- Holds apart the inner rings of two taper roller bearings on the wheel shaft of a 1.5 t truck's drive, and so sets their preload.
- Shaft seat: 35.02 mm. The rings' facing ends are 47 mm across and nominally 20 mm apart.
- The gear case round it has a 54 mm bore. The shoulders there, which hold the outer rings, scatter a little from case to case, and the bearings' widths by up to 0.2 mm each.
- A lock nut draws the stack together with about 20 kN and must be fully tight.
- It turns with the shaft in oil, at up to 120 rpm; the wheel carries 7.9 kN.
- One per truck, 200 a year.

If the nut set the preload directly, it could not be drawn tight. A solid spacer takes the nut's force, and its length alone then decides how the bearings run.

It is a plain ring, 35.2 mm inside and 42 outside. It is drawn as a blank 21 long, and is nominally 20 long when faced. The bore passes the 35.02 seat freely. The outside stays within the rings' 47 mm faces and well clear of the 54 mm bore. The area of 412 mm² carries 20 kN at 49 MPa, and the chamfered end faces at 69, so the ring hardly shortens.

It is turned from 42CrMo4 bar, and one end is faced to suit each case, measured with its own two bearings in place. A blank of only the nominal 20 mm would have nothing to face off, and would be too short wherever case and bearings come out long. The two bearings alone can ask for 0.4 mm more, so the blank has 1 mm of stock, which leaves 0.6 for the case and a clean cut. Facing takes the chamfers off that end, so it is chamfered again. That makes the spacer the fitted part, and bearings and case stay standard. Edges are chamfered 0.5 mm, so no burr gets between the faces.

The model, in FreeCAD:

```python
"""Wheel spacer."""

import FreeCAD as App
import Part
from FreeCAD import Vector

TAPER = (35, 62, 18)
TAPER_AT = (-2, 36)
SPACER_STOCK = 1  # on the blank's length, to be faced off one end; that end is then chamfered again


def make_wheel_spacer(stock=0):
    """Stands between the cones; faced to suit each case and its bearings, it sets them while the nut is drawn tight. Without stock it has its nominal finished length."""
    length = TAPER_AT[1] - TAPER_AT[0] - TAPER[2] + stock
    spacer = Part.makeCylinder(42 / 2, length).cut(Part.makeCylinder((TAPER[0] + 0.2) / 2, length))
    rims = [e for e in spacer.Edges if isinstance(e.Curve, Part.Circle)]
    return spacer.makeChamfer(0.5, rims)


result = make_wheel_spacer(SPACER_STOCK)  # the blank
Part.show(result)
```
